The core of a permanent-magnet rotor is to be built from one kind of sheet, 85 mm in all, as two equal packs on one shaft.

The shaft's seat is knurled to 24.04 mm and carries the core by press fit. Round each pack sit eight magnets with flat backs, 13.4 mm wide and 3.2 mm thick in the middle, under 0.3 mm of tape. They turn in a 45 mm stator bore and need an air gap of 0.5 mm. The magnets are glued, but the glue shouldn't carry the torque alone: 10.5 N m at peak over sixteen magnets.

To smooth the torque, the second pack's magnets must stand 7.5 degrees round from the first's. The press operator should be able to set that angle without measuring. At 20,000 motors a year, with sheets of 0.5 mm, we need 3.4 million.

Working inward from the stator fixes the flats: 22.5 - 0.5 - 0.3 - 3.2 = 18.5 mm from the axis, so the sheet is an octagon 37 mm across. It is stamped in M400-50A, 0.5 mm thick with bonding varnish, and 85 sheets are baked into each pack.

A rib 0.7 mm high stands at each corner. Between ribs a flat has 13.5 mm, 0.1 more than the magnet, so the ribs place the magnets for gluing. They also back up the glue against the torque, about 10.5 / (16 x 0.0185 m) = 35 N a magnet.

The 24 mm bore presses onto the knurl with 0.04 mm of interference.

Four 3 mm holes on a 30.5 mm circle lie 3.75 degrees off the middle of their flats. If the second pack is turned over, its holes lie 3.75 degrees the other way. Pins through both packs then set 7.5 degrees while they are pressed on, and one die makes every sheet. The holes leave about 1.8 mm of steel on either side.

CAD program (OpenSCAD, mm):

```openscad
// Rotor sheet.

$fn = 96;

SHEET_T = 0.5;
POLES = 8;
STAGGER = 7.5;
CORE_AF = 37;
CORE_RIB_H = 0.7;
CORE_RIB_R = 0.3;
CORE_HOLE_PCD = 30.5;
CORE_HOLE_D = 3;
CORE_HOLES = 4;
MAGNET_W = 13.4;
MAGNET_PLAY = 0.1;
CORE_BORE = 24;

eps = 0.01;

// Points (x, y), turned about the origin.
function turned(points, angle) =
    let (c = cos(angle), s = sin(angle))
    [for (p = points) [p.x * c - p.y * s, p.x * s + p.y * c]];

function around(points, count) =
    [for (k = [0 : count - 1]) each turned(points, 360 * k / count)];

// Eight flats for the magnets, with a locating rib at each corner.
module core_outline() {
    flat = CORE_AF / 2;
    half = (MAGNET_W + MAGNET_PLAY) / 2;
    offset(r = CORE_RIB_R)
        offset(delta = -CORE_RIB_R)
            polygon(around([
                [flat + CORE_RIB_H, -half],
                [flat, -half],
                [flat, half],
                [flat + CORE_RIB_H, half]
            ], POLES));
}

module core_pins() {
    for (k = [0 : CORE_HOLES - 1])
        rotate([0, 0, STAGGER / 2 + 360 * k / CORE_HOLES])
            translate([CORE_HOLE_PCD / 2, 0, -eps])
                cylinder(h = SHEET_T + 2 * eps, d = CORE_HOLE_D);
}

difference() {
    linear_extrude(height = SHEET_T)
        core_outline();
    translate([0, 0, -eps])
        cylinder(h = SHEET_T + 2 * eps, d = CORE_BORE);
    core_pins();  // the second pack is turned over, and pins through both set the stagger
}
```
